- Three copper bars run rearward from a breaker in a battery cabinet. This piece hangs them from a steel beam partway along.
- Datum: middle of the beam's underside; x across the bars, z down, mm.
- The beam is 40 wide and earthed. Two M6 bolts come down through it at x ±17.5 and enter by 14.
- The bars are 25 × 5, at x −35, 0 and 35, with their upper faces at z 115. One M6 bolt comes up through each and enters by 15.
- 384 V nominal between the outer bars; clearance 5.5 and creepage 6.3 at least.
- The three bars weigh 30 N together, shared with their end joints. In a 5 kA fault, neighbours part with 143 N/m; about 0.4 m hangs on this point, so some 60 N a bar.
- Indoors, 0 to 40 °C, up to 95% humidity; 1,000 a year.

The bars hang 115 mm under an earthed beam, and what joins the two must insulate and take threads at both ends. A solid block of GPO-3 laminate does both in one piece. It is sawn from strip, then drilled and tapped, which suits 1,000 a year without a mould.

Its height is the 115 asked for. The length of 110 carries the full width of all three bars, whose outer edges lie at 47.5, with 7.5 to spare at each end. The thickness of 20 leaves 7 of laminate on both sides of an M6 thread, and it fits under the 40 mm beam.

Two tapped holes face up and three face down. Each has 17 mm of thread for bolts that enter by 14 or 15, and ends blind at 22.5. Between the upper and lower holes 115 − 45 = 70 mm stays solid, so the beam's bolts come nowhere near the bars.

The model, in CadQuery:

```python
"""Feeder support."""

import math
import cadquery as cq

M3, M4, M5, M6, M8, M10, M12 = 3, 4, 5, 6, 8, 10, 12
PITCH = {M3: 0.5, M4: 0.7, M5: 0.8, M6: 1, M8: 1.25, M10: 1.5, M12: 1.75}  # ISO 261 coarse
BEAM_Z = 365
BAR_T = 5
BAR_PITCH = 35
LINE_Z = 245
SUPPORT_W = 20
SUPPORT_THREAD, SUPPORT_DRILL, DRILL_POINT = 17, 21, 118  # blind M6 holes
DECK_SUPPORT_L = 110
DECK_SUPPORT_FIX = BAR_PITCH / 2
FEEDER_SUPPORT_H = BEAM_Z - LINE_Z - BAR_T
SIGNS = (-1, 1)


def spaced(pitch, count, middle=0):
    return [middle + (k - (count - 1) / 2) * pitch for k in range(count)]


def support_holes(high, fix, guard):
    """Mouths of the tapped holes, each looking out: two for the beam at z = 0, and three for the bars at z = high. As fitted, z points down. No guard is fixed here, so guard stays empty."""
    return [cq.Plane((s * fix, 0, 0), (1, 0, 0), (0, 0, -1)) for s in SIGNS] + [
        cq.Plane((x, 0, high), (1, 0, 0), (0, 0, 1)) for x in (*spaced(BAR_PITCH, 3), *guard)
    ]


length = DECK_SUPPORT_L
high = FEEDER_SUPPORT_H
fix = DECK_SUPPORT_FIX
guard = ()

major, core = M6 / 2, (M6 - PITCH[M6]) / 2
tip = SUPPORT_DRILL + core / math.tan(math.radians(DRILL_POINT / 2))
hole = (
    cq.Workplane("XZ")
    .polyline([(0, 0), (0, -tip), (core, -SUPPORT_DRILL), (core, -SUPPORT_THREAD), (major, -SUPPORT_THREAD), (major, 0)])
    .close()
    .revolve(360, (0, 0, 0), (0, 1, 0))
)
part = cq.Workplane("XY").box(length, SUPPORT_W, high, centered=(True, True, False))
for mouth in support_holes(high, fix, guard):
    part = part.cut(hole.val().moved(mouth.location))

result = part
```
